A nut has to keep each wheel on a small robot's fixed axle without ever clamping it. The wheel turns; axle and nut stand still.

Take the axle's shoulder as zero, outward positive. Inboard of it the axle is 3 mm thick. From 0 to 1.0 mm it is relieved to 1.9 mm, then threaded M2.5 × 0.45 to its end at 6.3 mm. The plastic hub ends at 1.2 mm when the wheel is pushed fully in. It should then have 0.4 mm to move outward. Its end is 7.4 mm across, with a recess 5.0 mm wide that reaches inboard past the shoulder.

The nut must stay tight in both directions of rotation and come off with a small spanner. It is in plain view and gets touched. We need 6,000 a year.

To stay tight, the nut must lock on something solid, and the only such face is the axle's shoulder, inside the hub's recess. So the nut has a neck, 4.6 mm in diameter and 1.6 mm long, which reaches in with 0.2 mm all round. When it seats, the hexagon's face stands at 1.6 mm, 0.4 mm off the hub. The end play is thus turned into the part and needs no adjusting.

Brass hexagon bar, 7 mm across flats, gives the spanner faces without milling. The hexagon overlaps the hub's end by about 1 mm all round. It is 2.4 mm high.

The thread runs through all 4 mm. The first millimetre lies over the relief, so 3 mm engages, more than six turns. The shoulder is only a narrow ring, so the nut wants gentle tightening. Chamfers and nickel plating suit a part that is handled.

CAD program (FreeCAD, mm):

```python
"""Wheel nut. Origin on the end of its neck."""

import math
import FreeCAD as App
import Part
from FreeCAD import Vector

WHEEL_NUT_AF = 7
WHEEL_NUT_H = 2.4
WHEEL_NUT_CHAMFER = 0.3
NECK_D = 4.6  # the nut's neck reaches into the hub and locks against the axle's shoulder
NECK_L = 1.6
AXLE_THREAD = 2.5


def hexagon_nut(across, height, edge):
    corner = across / math.sqrt(3)
    low = Part.makeCone(across / 2 - 0.05, corner + 0.05, edge)
    middle = Part.makeCylinder(corner + 0.05, height - 2 * edge, Vector(0, 0, edge))
    high = Part.makeCone(corner + 0.05, across / 2 - 0.05, edge, Vector(0, 0, height - edge))
    blank = low.multiFuse([middle, high]).removeSplitter()
    points = [Vector(corner * math.cos(math.radians(60 * i)), corner * math.sin(math.radians(60 * i)), 0)
              for i in range(6)]
    hexagon = Part.Face(Part.makePolygon(points + [points[0]]))
    return blank.common(hexagon.extrude(Vector(0, 0, height)))


neck = Part.makeCylinder(NECK_D / 2, NECK_L)
neck = neck.makeChamfer(WHEEL_NUT_CHAMFER, [e for e in neck.Edges if e.BoundBox.ZMax < 0.01])
head = hexagon_nut(WHEEL_NUT_AF, WHEEL_NUT_H, WHEEL_NUT_CHAMFER)
nut = neck.fuse(head.translated(Vector(0, 0, NECK_L)))
nut = nut.cut(Part.makeCylinder(AXLE_THREAD / 2, NECK_L + WHEEL_NUT_H + 2, Vector(0, 0, -1)))

result = nut.removeSplitter()
Part.show(result)
```
